- Carries the rotor of a 750 W servo motor at 3,000 rpm and 7.17 Nm peak; the rotor runs 0.5 mm from the stator.
- Zero is the motor's mounting face, plus toward the load.
- Load end, a standard face: 19 h6 to +35, key 6 x 6 x 25, M5 thread in the end. The mating hub's keyway must not meet the key before its bore has found the shaft.
- Lip seal, 20 bore, +3 to -2.
- Front bearing, 20 bore, -3.5 to -15.5, fixed both ways, with a circlip in front.
- Rotor core, 22 bore, -28 to -60, with a nib 5.9 wide and 1.3 high, and a 2.5 mm ring at each end; all glued.
- Rear bearing, 15 bore, -66 to -77.
- Magnet hub, 8 bore and 4.5 deep, from -81.2, locked by a radial set screw 2.4 behind its front face.
- 3,000 a year.

Torque hardly loads this shaft: 7.17 Nm in 19 mm gives about 5 MPa. What counts is that its seats run true in a 0.5 mm air gap. It is turned from 42CrMo4 bar that is already quenched and tempered, so no heat treatment follows to bend it, and the seats are then ground. They are ground between 60 degree centres, so that all run about one line: the mouth of the M5 hole is countersunk to 8 mm, which leaves 12.4 mm of thread, and the rear end has a 1.6 mm centre hole that opens to 3.35 mm. With a plain hole and a blank face the shaft would have to be chucked, and turned round for its other end; a three-jaw chuck easily runs 0.05 mm out, a tenth of the air gap.

A 26 mm collar between the front bearing and the rotor gives both a shoulder. From there the diameters step down to the rear, 22, 18.6, 15 and 8 mm, so everything behind the collar slides on from that end. Relief grooves 1.3 mm wide let the grinding wheel reach the bearing shoulders.

The front keyway starts 3 mm back from the shaft's end, so the hub's bore is on before the key arrives. A second one, 1.5 mm deep, takes the core's nib. The 8 mm stub has a flat 3.5 mm from the axis for the set screw, which fixes the magnet's angle as well.

The model, in CadQuery:

```python
"""Motor shaft."""

from math import radians, tan
import cadquery as cq

LEAD = 0.5  # lead-in of seats and spigots
EDGE = 0.3  # broken edge
FIT = 0.03  # play of a slip fit, taken off the shaft
GLUE = 0.04  # play of a bonded seat
PITCH = {2: 0.4, 3: 0.5, 4: 0.7, 5: 0.8, 6: 1, 8: 1.25}
FRONT_BEARING, REAR_BEARING = (20, 42, 12), (15, 35, 11)  # the front one passes through the stator's bore
FRONT_JOURNAL, REAR_JOURNAL = (bore + 0.01 for bore, *_ in (FRONT_BEARING, REAR_BEARING))  # ground to k5
FRONT_SHAFT_CLIP = (19, 24.6, 1.2)
CLIP_PLAY = 0.1
SPIGOT_HEIGHT = 3
FRONT_BEARING_AT = -3.5  # its outer face
FRONT_CLIP_AT = FRONT_BEARING_AT - FRONT_BEARING[2]
SHEET = 0.5
SHEETS = 64
STACK = SHEET * SHEETS  # pressed and gauged to 0.25 either way, with a sheet more or less
STACK_AT = -28  # its front face
CORE_BORE = 22
BALANCE_RING = (CORE_BORE, 41, 2.5)
CORE_SHOULDER, CORE_END = STACK_AT + BALANCE_RING[2], STACK_AT - STACK - BALANCE_RING[2] - 1
SHAFT_D, SHAFT_END, STUB_D, STUB_END = 19, 35, 8, -85.7  # the standard 19 h6 x 35 shaft of the 750 W class
KEY, MOTOR_KEY, KEY_DEPTH, CORE_KEY_DEPTH = 6, 25, 3.5, 1.5  # DIN 6885
MOTOR_KEY_AT = SHAFT_END - 3 - MOTOR_KEY  # the shaft finds its bore before the key's round nose meets the keyway
SHAFT_THREAD, SHAFT_DRILL = 15, 19
REAR_CENTRE = (1.6, 3.5)  # the centre hole in the stub: bore, depth
CENTRES = [(8, SHAFT_END, -1), (3.35, STUB_END, 1)]  # the 60 degree cones that the seats are ground between: mouth, face, way in
REAR_BEARING_AT = -66
HUB_AT = -81.2
HUB_LENGTH = 8
STUB_FLAT = 3.5  # from the axis: the hub's set screw bears on it
SHAFT_FRONT = [(SHAFT_D, SHAFT_END, 1), (SHAFT_D, SPIGOT_HEIGHT + 2), (FRONT_JOURNAL, SPIGOT_HEIGHT + 0.5), (FRONT_JOURNAL, FRONT_CLIP_AT), (26, FRONT_CLIP_AT, EDGE)]
SHAFT_REAR = [(STUB_D - FIT, STUB_END, LEAD), (STUB_D - FIT, HUB_AT + 0.5), (REAR_JOURNAL, HUB_AT + 0.5, LEAD), (REAR_JOURNAL, REAR_BEARING_AT), (18.6, REAR_BEARING_AT, EDGE),
              (18.6, CORE_END), (CORE_BORE - GLUE, CORE_END, LEAD), (CORE_BORE - GLUE, CORE_SHOULDER), (26, CORE_SHOULDER, EDGE)]
SHAFT_GROOVES = [(FRONT_SHAFT_CLIP[0], FRONT_BEARING[0], FRONT_BEARING_AT, FRONT_BEARING_AT + FRONT_SHAFT_CLIP[2] + CLIP_PLAY), (19.4, FRONT_BEARING[0], FRONT_CLIP_AT, FRONT_CLIP_AT + 1.3),
                 (14.4, REAR_BEARING[0], REAR_BEARING_AT - 1.3, REAR_BEARING_AT)]
SHAFT_KEYWAYS = [(SHAFT_D / 2 - KEY_DEPTH, MOTOR_KEY_AT, MOTOR_KEY_AT + MOTOR_KEY), (CORE_BORE / 2 - CORE_KEY_DEPTH, CORE_END - KEY, STACK_AT + KEY / 2)]  # floor, from, to


def half_section(outline):
    """The wire in XZ of a turned outline, its corners chamfered."""
    points = []
    for i, (d, z, *corner) in enumerate(outline):
        point = cq.Vector(d / 2, z)
        if corner:
            for near_d, near_z, *_ in (outline[i - 1], outline[(i + 1) % len(outline)]):
                points.append(point + (cq.Vector(near_d / 2, near_z) - point).normalized() * corner[0])
        else:
            points.append(point)
    return cq.Workplane("XZ").polyline(points).close()


def ring_section(inside, outside, z0, z1):
    return half_section([(inside, z0), (outside, z0), (outside, z1), (inside, z1)])


def hole_section(d, depth, thread=0, length=0, z=0, way=-1):
    """A drilled hole with its 140 degree point; a thread is drawn at its major diameter."""
    mouth = [(thread, 0), (thread, length), (d, length)] if thread else [(d, 0)]
    return half_section([(p, z + way * q) for p, q in [(0, 0), *mouth, (d, depth), (0, depth + d / 2 * tan(radians(20)))]])


shaft = half_section([(0, SHAFT_END), *SHAFT_FRONT, *SHAFT_REAR[::-1], (0, STUB_END)]).revolve()
for floor, mouth, z0, z1 in SHAFT_GROOVES:
    shaft = shaft.cut(ring_section(floor, mouth + 0.1, z0, z1).revolve())
shaft = shaft.cut(hole_section(5 - PITCH[5], SHAFT_DRILL, 5, SHAFT_THREAD, SHAFT_END).revolve())
shaft = shaft.cut(hole_section(*REAR_CENTRE, z=STUB_END, way=1).revolve())
for mouth, face, way in CENTRES:  # each cone's point ends inside its hole
    shaft = shaft.cut(half_section([(0, face), (mouth, face), (0, face + way * mouth / 2 / tan(radians(30)))]).revolve())
for floor, z0, z1 in SHAFT_KEYWAYS:
    shaft = shaft.cut(cq.Workplane("YZ", origin=(floor, 0, (z0 + z1) / 2)).slot2D(z1 - z0, KEY, 90).extrude(KEY))
shaft = shaft.cut(
    cq.Workplane("XY", origin=(STUB_FLAT, 0, HUB_AT - HUB_LENGTH))
    .box(STUB_D, STUB_D, HUB_LENGTH, centered=(False, True, False))
)

result = shaft
```
